- The bar takes phase B across the rear of a 480 V switchboard section and on to the sections at both sides. It carries 400 A all day.
- Positions are measured along the bar from the section's middle.
- Splices to the next sections need a bar end 50 mm wide, with 13.5 mm holes 20 and 60 mm from the end. The outermost holes lie at ±410 mm.
- A copper connector 50 mm wide feeds the bar at 0 through one M12 bolt.
- Two insulators with M8 threads carry it at ±185 mm.
- The other phases run parallel, one above and one below, at 127 mm centres. A 25 kA fault peaks at 54 kA.
- Without a heating test, UL 891 accepts 1.16 A/mm² in aluminium and 1.55 in copper.
- Indoors, up to 40 °C. 1,000 a year.

The splice pattern fixes the width and the length of 860 mm, so metal and thickness are what I choose. I use tinned 6101-T6 aluminium, 10 mm thick. The bolt holes lie in line, so each section loses only one: (50 - 13.5) x 10 = 365 mm², and 400 / 365 = 1.10 A/mm². At 9 mm it would be 1.22, over the limit. Copper would pass at just over 7 mm, but weigh 2.3 times as much.

The fault pushes with 2 x 10⁻⁷ x 54,000² / 0.127 = 4.6 kN a metre, across the 50 mm width, where the bar is stiff. Even if the 245 mm beyond an insulator had no splice to hold it, the stress at the 9 mm insulator hole would be about 33 MPa, far below yield.

The bar is sawn from stock and drilled, which needs no tool of its own. Tin keeps the joint faces from oxidising against the copper connector.

The model, in build123d:

```python
"""Centre through bar."""

from build123d import *

CLEAR_8 = 9
BAR_W = 50
BAR_T = 10
RAIL_BACK_X = 185
THROUGH_L = 860
SPLICE_D, SPLICE_HOLES = 13.5, (20, 60)  # bar end 50
SIDES = (-1, 1)
UP = (Align.CENTER, Align.CENTER, Align.MIN)


def pierce(plane, spots, d, reach=8):
    """Cuts round holes, to this reach on both sides of the plane."""
    with Locations(*[plane.location * Pos(*spot) for spot in spots]):
        Cylinder(d / 2, 2 * reach, mode=Mode.SUBTRACT)


def mirrored(xs, ys):
    return [(s * x, y) for s in SIDES for x in xs for y in ys]


def flat(size, t, holes=()):
    """A flat rectangle on z = 0 with sets of holes."""
    with BuildPart() as sheet:
        Box(*size, t, align=UP)
        for spots, d in holes:
            pierce(Plane.XY, spots, d, 2 * t)
    return sheet.part


joint_x = 0

splices = mirrored([THROUGH_L / 2 - e for e in SPLICE_HOLES], [0])

result = flat((THROUGH_L, BAR_W), BAR_T, [(splices + [(joint_x, 0)], SPLICE_D), (mirrored([RAIL_BACK_X], [0]), CLEAR_8)])
```
